Two people lift a 39 kg battery module by two of these, one at either end, which puts 200 N on each; 140,000 are needed a year. It is joined to two posts that end 8 mm inside the neck of the module's rim, 102 mm apart and 13.5 mm above the rim's shoulder, and a hand needs 90 mm of width and 30 mm of height over the lid, which lies 4 mm above the shoulder. It also guides the next module down: that module's steel tongues, 110.2 mm apart lengthwise and 15.6 mm from the neck on the inner side, end 5.5 mm above its own seat and must catch from 36 mm above the seat, while its floor comes to rest 44 mm above the shoulder.

A bent rod serves as both grip and guide, because its outside is smooth for the tongues. I take 7 mm S235. Standing on the posts' ends it reaches 15 mm from the neck, which leaves the inner tongue 0.6 mm of play. Over its ends it measures 109 mm, again with 0.6 mm on each side.

A pull at the middle gives at most 200 × 102 / 4 = 5,100 N·mm, or 151 MPa. A 6 mm rod would see 240 MPa, above the steel's 235.

The top lies 42 mm above the shoulder. The tongues so catch at 36.5 mm, and the next floor clears it by 2 mm. Inside, 95 × 31 mm is left for the hand.

The corners are bent to 12 mm on the rod's centre line, and their curve leads the end tongues on. The legs run 6 mm below the posts' axes, so that each post's whole face meets the rod. Handle and posts are chromed together.

The model, in CadQuery:

```python
"""Handle. Stands in the yz plane; the posts meet it at z = 0."""

import cadquery as cq

HANDLE_D = 7
HANDLE_SPAN = 102
HANDLE_R = 12
HANDLE_UP = 25
HANDLE_DOWN = 6

y = HANDLE_SPAN / 2
path = (
    cq.Workplane("YZ")
    .moveTo(-y, -HANDLE_DOWN)
    .lineTo(-y, HANDLE_UP - HANDLE_R)
    .tangentArcPoint((-y + HANDLE_R, HANDLE_UP), relative=False)
    .lineTo(y - HANDLE_R, HANDLE_UP)
    .tangentArcPoint((y, HANDLE_UP - HANDLE_R), relative=False)
    .lineTo(y, -HANDLE_DOWN)
    .wire()
)
handle = (
    cq.Workplane("XY", origin=(0, -y, -HANDLE_DOWN))
    .circle(HANDLE_D / 2)
    .sweep(path)
)

result = handle
```
